- Small gear in a servo's train. It carries a brass wheel that drives it, and itself drives the next wheel at 4:1.
- Turns freely on a fixed, hardened 1.2 mm pin, in grease, at about 2,900 rpm on 4.8 V.
- From its lower end: the brass wheel's 2.5 mm bore grips it from 0 to 1.0 mm.
- The driven wheel has 32 teeth, module 0.3, 20°, shift −0.45, at 6.0 mm centres, and lies from 2.15 to 3.15 mm.
- Another gear turns on the same pin, with its lower end at 3.45 mm.
- Torque 10 N·mm at stall, with knocks from the steering.
- 20,000 a year.

A 4:1 drive to 32 teeth needs 8 teeth, and 8 + 32 at module 0.3 gives the 6.0 mm centres. The shift of +0.45 mirrors the wheel's and thickens the small teeth at their roots.

The root circle is 1.92 mm and the bore 1.22 mm, which leaves 0.35 mm of metal. That thin ring needs a tough core and the teeth need hard flanks, which calls for case-hardened 16MnCr5. The bore is kept free of the case, and slides on the hardened pin in grease.

The blank is turned and reamed, then hobbed from end to end in one pass. Over the lowest 1.0 mm the teeth are already topped down to 2.55 mm. This spigot presses into the wheel 0.05 mm tight and grips like a knurl, and the full 3.2 mm teeth above it form the shoulder. A length of 3.4 mm covers the driven wheel and leaves 0.05 mm to the gear above.

CAD program (build123d, mm):

```python
"""First pinion."""

from collections import namedtuple
from math import acos, cos, degrees, pi, radians, sin, tan
from build123d import *

MODULE = 0.3
PRESSURE_ANGLE = 20
BACKLASH = 0.01  # taken off the teeth of each gear
MOTOR_BACKLASH = 0.05  # taken off the first wheel's teeth instead, for the play of the motor in its pilot
Gear = namedtuple("Gear", "teeth shift tip backlash", defaults=[BACKLASH])
FIRST_WHEEL = Gear(31, -0.5, 9.6, MOTOR_BACKLASH)
SMALL_PINION = Gear(8, 0.45, 3.2)
CENTRE_PIN_D = 1.2
PIN_PLAY = 0.02  # the bores are too fine to hone, so they are reamed to size and kept free of the case
BRASS_PRESS = 0.05
Cluster = namedtuple("Cluster", "wheel face bore press pinion long pin z")
GEAR_1 = Cluster(FIRST_WHEEL, 1.0, 2.5, BRASS_PRESS, SMALL_PINION, 3.4, CENTRE_PIN_D, 17.25)
BREAK = 0.1


def toothed(gear):
    """The outline of an involute gear with a tooth on +X."""
    angle = radians(PRESSURE_ANGLE)
    pitch = MODULE * gear.teeth / 2
    base, root, tip = pitch * cos(angle), pitch + MODULE * (gear.shift - 1.25), gear.tip / 2
    thick = MODULE * (pi / 2 + 2 * gear.shift * tan(angle)) - gear.backlash

    def half(r):
        roll = acos(min(base / r, 1))
        return thick / (2 * pitch) + tan(angle) - angle - tan(roll) + roll

    def spot(r, turn):
        return r * cos(turn), r * sin(turn)

    foot = max(base, root)
    radii = [foot + (tip - foot) * share for share in (0, 0.15, 0.4, 0.7, 1)]
    step = 2 * pi / gear.teeth
    with BuildLine(mode=Mode.PRIVATE) as tooth:
        for side in (-1, 1):
            Spline(*[spot(r, side * half(r)) for r in radii])
            if root < foot:
                Line(spot(root, side * half(foot)), spot(foot, side * half(foot)))
        ThreePointArc(spot(tip, -half(tip)), spot(tip, 0), spot(tip, half(tip)))
        ThreePointArc(spot(root, half(foot)), spot(root, step / 2), spot(root, step - half(foot)))
    return Face(Wire([edge.rotate(Axis.Z, degrees(k * step)) for k in range(gear.teeth) for edge in tooth.edges()]))


def pinion_profile(cluster):
    """Radius and height along a pinion's outside, from its spigot up."""
    spigot, tip = (cluster.bore + cluster.press) / 2, cluster.pinion.tip / 2
    return [(spigot - BREAK, 0), (spigot, BREAK), (spigot, cluster.face), (tip, cluster.face), (tip, cluster.long - BREAK), (tip - BREAK, cluster.long)]


cluster = GEAR_1

with BuildPart() as part:
    with BuildSketch(Plane.XZ):
        Polygon((0, 0), *pinion_profile(cluster), (0, cluster.long), align=None)
    revolve(axis=Axis.Z)
    extrude(toothed(cluster.pinion._replace(tip=cluster.pinion.tip + 0.02)), cluster.long, dir=(0, 0, 1), mode=Mode.INTERSECT)
    bore = cluster.pin + PIN_PLAY
    with Locations(Plane.XY.rotated((180, 0, 0))):
        CounterSinkHole(bore / 2, bore / 2 + BREAK, counter_sink_angle=90)

result = part.part
```
